- Joins a racing quadcopter's camera guard to the four columns over its flight controller.
- Datum: centre of the underside, z up, y rearward.
- Columns: 5 mm across, at (±15.25, ±15.25), each with an M2.5 screw from above.
- Guard: held by M3 screws along x at y = ±18, z = 7, on both sides. The faces to mount against are at x = ±19 and look outward.
- Camera lead: three wires pass down at (0, 14) and must not chafe.
- The pilot ties aerials to this part, outside the guard.
- Propeller discs come within 31.5 mm of the centre on the diagonals.
- Worst load: 100 N sideways on the guard, 43.6 mm above the underside; at each M3 screw about 46 N up or down and 25 N sideways.
- Wet grass, light weight, no dies. 500 a year.

Upright screws below and crosswise screws at the sides call for a floor with upright tabs. One piece of 1.5 mm 5052 sheet gives both: laser-cut, bent and anodised. This alloy takes the 1.5 mm inside radius without cracking.

The four tabs are 10 mm wide and 10 mm high. The guard is 38 mm wide over its mounting faces, so square tabs with their inner faces at x = ±19 would leave it no clearance to go in. Each tab therefore starts 0.1 mm further out and is bent to 88° only, 2° open. At the screws that gives 0.1 + 4 × tan 2° = 0.24 mm a side. At z = 3.75, the low edge of the guard's 6.5 mm spacers, 2° alone would leave 0.03 mm; here it is 0.13 mm. The screws then draw the tabs in against the guard. At a column screw's hole 7.3 mm of floor is left beside the tab: (46 × 4.5 + 25 × 6.25) / (7.3 × 1.5² / 6) = 133 MPa, about 70% of yield. The tabs' outer corners stay 2.4 mm clear of the propeller discs.

The column screws' holes end 1 mm from the bends, where bending would distort them, so they are drilled afterwards in a jig with the tab holes.

Between the tabs a 16 mm wing reaches out on each side, 56.5 mm over both, with an 8 x 2.5 mm slot for ties. Gaps of 2.5 mm part wings from tabs, so the bends run free.

A 6 mm hole at each end takes a rubber grommet, and the base fits either way round.

The part in CadQuery (millimetres):

```python
"""Cage base. The heads of its four M2.5 screws lie on the flat, beside the bends."""

import math

import cadquery as cq

CLEAR = 3.2
BASE_CLEAR = 2.7
STACK = 30.5  # standard flight controller pattern
TAB_SPACER_L = 3
CAGE_W, SIDE_T = 28, 2  # between the side plates: the standard width of a full-size FPV camera
BASE_T, BASE_L = 1.5, 41
TAB_PLAY, TAB_OPEN = 0.1, 2  # mm further out and degrees open: the guard's clearance, until the screws draw the tabs in
BASE_W = CAGE_W + 2 * (SIDE_T + TAB_SPACER_L + TAB_PLAY + BASE_T)
BEND_R = 1.5  # 5052 bends no tighter than one thickness
BEND_X = BASE_W / 2 - BASE_T - BEND_R
TAB_W, TAB_H, TAB_R = 10, 10, 3
TAB_HOLE_Y, TAB_HOLE_Z = 18, 7
WING_SPAN, WING_W, WING_R = 56.5, 16, 2
RELIEF_W = BASE_L / 2 - TAB_W - WING_W / 2
RELIEF_X = BEND_X - BASE_T / 2
TIE_SLOT, TIE_SLOT_X = (8, 2.5), 23.5  # for ties round the aerials
BASE_HOLE_D, BASE_HOLE_AT = 7, (9, 8)
LEAD_HOLE_Y = 14  # a hole for the grommet at each end, so that the base fits either way round
RUBBER_GROMMET_HOLE = 6  # hole in the panel
QUARTERS = [(1, 1), (-1, 1), (-1, -1), (1, -1)]
COLUMNS = [(sx * STACK / 2, sy * STACK / 2) for sx, sy in QUARTERS]


def base_floor():
    """The flat of the cage base between its bends, with the two wings and the windows."""
    wings = cq.Workplane("XY").rect(WING_SPAN, WING_W).extrude(BASE_T).edges("|Z").fillet(WING_R)
    return (
        cq.Workplane("XY")
        .rect(2 * BEND_X, BASE_L)
        .extrude(BASE_T)
        .union(wings)
        .rarray(2 * (RELIEF_X + RELIEF_W), WING_W + RELIEF_W, 2, 2)
        .slot2D(3 * RELIEF_W, RELIEF_W)
        .cutBlind(BASE_T)
        .pushPoints([(0, 0)] + [(sx * BASE_HOLE_AT[0], sy * BASE_HOLE_AT[1]) for sx, sy in QUARTERS])
        .circle(BASE_HOLE_D / 2)
        .cutBlind(BASE_T)
        .pushPoints([(0, -LEAD_HOLE_Y), (0, LEAD_HOLE_Y)])
        .circle(RUBBER_GROMMET_HOLE / 2)
        .cutBlind(BASE_T)
        .pushPoints([(-TIE_SLOT_X, 0), (TIE_SLOT_X, 0)])
        .slot2D(*TIE_SLOT, angle=90)
        .cutBlind(BASE_T)
    )


bend_z = BASE_T + BEND_R
tab_y = (BASE_L - TAB_W) / 2
bend = (
    cq.Workplane("YZ", origin=(BEND_X, 0, 0))
    .moveTo(tab_y, BASE_T / 2)
    .rect(TAB_W, BASE_T)
    .revolve(90 - TAB_OPEN, (1, bend_z, 0), (0, bend_z, 0))  # the bend stops short of square
)
lean = math.radians(TAB_OPEN)
tab_plane = cq.Plane(
    origin=(BEND_X, 0, bend_z),
    xDir=(0, 1, 0),
    normal=(math.cos(lean), 0, -math.sin(lean)),
)
# The hole is square to the open tab, and comes to TAB_HOLE_Z once the tab is drawn in
tab = (
    cq.Workplane(tab_plane)
    .workplane(offset=BEND_R)
    .moveTo(tab_y, (TAB_H - bend_z) / 2)
    .rect(TAB_W, TAB_H - bend_z)
    .moveTo(TAB_HOLE_Y, TAB_HOLE_Z - bend_z)
    .circle(CLEAR / 2)
    .extrude(BASE_T)
    .faces(">Z")
    .edges("not |Y")
    .fillet(TAB_R)
    .union(bend)
)
tabs = tab.mirror("XZ", union=True).mirror("YZ", union=True)

result = (
    base_floor()
    .pushPoints(COLUMNS)
    .circle(BASE_CLEAR / 2)
    .cutBlind(BASE_T)
    .union(tabs)
)
```
